In a servo's gear train, this wheel takes the drive from one pinion and passes it to another, on which it is fixed. Datum: the shoulder of the carrying pinion, z upward, on its axis.
- Driving pinion: 9 teeth, module 0.4, 20°, shift +0.55, at 9.0 mm centres, toothed from z = -0.4 to 2.5. The wheel turns at a quarter of its speed.
- Carrying pinion: 10 teeth, module 0.5, shift +0.4, root 4.15 mm. Its teeth are turned down to 5.2 mm from z = 0 to 2.5.
- Room: another gear turns below z = -0.3, and the housing begins at z = 2.6. A 6.5 mm shaft stands 10.75 mm from the axis.
- Torque 0.8 N·m at stall, in both directions, greased.
- The joint must never slip. Make 5,000 a year.

A quarter of the speed means 36 teeth. The shift is -0.55, opposite to the pinion's, so the centres stay at 0.4 × 45 / 2 = 9.0 mm. The tip circle is then 14.76 mm, which passes the neighbouring shaft by 0.12 mm.

At stall the teeth carry 0.8 / 0.0072 = 111 N. The wheel is therefore 16MnCr5, case-hardened, with a 2.3 mm face that uses most of the height available.

To rule out slip, the hole is toothed to match the pinion instead of round. It is 0.02 mm tight on the flanks, which carry the torque, and 0.02 mm tight on the tips, which centre the wheel. The pinion's roots are left 0.05 mm clear, so they do not fight the other two fits.

Both tooth forms run straight through a flat disc. It is turned, broached and hobbed with free run-out at each face, then hardened.

The model, in CadQuery:

```python
"""Third wheel."""

import math
import cadquery as cq


class Gear:
    def __init__(self, module, teeth, shift, tip_d, pressure, backlash):
        self.module = module
        self.teeth = teeth
        self.shift = shift
        self.tip_d = tip_d
        self.pressure = pressure
        self.backlash = backlash


def stage(module, pinion, wheel, shift, backlash):
    """A pinion with slightly topped teeth, and its wheel."""
    return (Gear(module, pinion, shift, module * (pinion + 1.8 + 2 * shift), 20, backlash / 2),
            Gear(module, wheel, -shift, module * (wheel + 2 - 2 * shift), 20, backlash / 2))


def root_d(gear):
    return gear.module * (gear.teeth - 2.5 + 2 * gear.shift)


_, WHEEL_3 = stage(0.4, 9, 36, 0.55, 0.02)
PINION_3, _ = stage(0.5, 10, 33, 0.4, 0.02)
FLANK_PRESS, TIP_PRESS, ROOT_ROOM = 0.02, 0.02, 0.1  # of a spigot's teeth in their wheel
WHEEL_3_H = 2.3
SPIGOT_3_D = 5.2


def polar(r, degrees):
    return r * math.cos(math.radians(degrees)), r * math.sin(math.radians(degrees))


def half_tooth(gear, r):
    """Half the angle, in degrees, that an involute tooth fills at radius r."""
    pressure = math.radians(gear.pressure)
    pitch_r = gear.module * gear.teeth / 2
    thick = gear.module * (math.pi / 2 + 2 * gear.shift * math.tan(pressure)) - gear.backlash
    roll = math.acos(min(pitch_r * math.cos(pressure) / r, 1))
    return math.degrees(thick / 2 / pitch_r + math.tan(pressure) - pressure - math.tan(roll) + roll)


def teeth_outline(gear):
    """Involute teeth, the first on +x."""
    tip, root, pitch = gear.tip_d / 2, root_d(gear) / 2, 360 / gear.teeth
    start = max(root, gear.module * gear.teeth / 2 * math.cos(math.radians(gear.pressure)))
    middle = 0.55 * start + 0.45 * tip
    foot, waist, crest = [half_tooth(gear, r) for r in (start, middle, tip)]
    outline = cq.Workplane("XY").moveTo(*polar(start, -foot))
    for k in range(gear.teeth):
        turn = k * pitch
        outline = (
            outline
            .threePointArc(polar(middle, turn - waist), polar(tip, turn - crest))
            .threePointArc(polar(tip, turn), polar(tip, turn + crest))
            .threePointArc(polar(middle, turn + waist), polar(start, turn + foot))
            .threePointArc(polar(root, turn + pitch / 2), polar(start, turn + pitch - foot))
        )
    return outline.close()


def seat(pinion, spigot_d, height):
    """The toothed hole in a wheel. The flanks grip and the tips centre; the roots are clear."""
    grip = Gear(pinion.module, pinion.teeth, pinion.shift, pinion.tip_d, pinion.pressure,
                pinion.backlash + FLANK_PRESS)
    return (
        teeth_outline(grip)
        .extrude(height)
        .union(cq.Workplane("XY").circle((root_d(pinion) + ROOT_ROOM) / 2).extrude(height))
        .intersect(cq.Workplane("XY").circle((spigot_d - TIP_PRESS) / 2).extrude(height))
    )


result = (
    teeth_outline(WHEEL_3)
    .extrude(WHEEL_3_H)
    .cut(seat(PINION_3, SPIGOT_3_D, WHEEL_3_H))
)
```
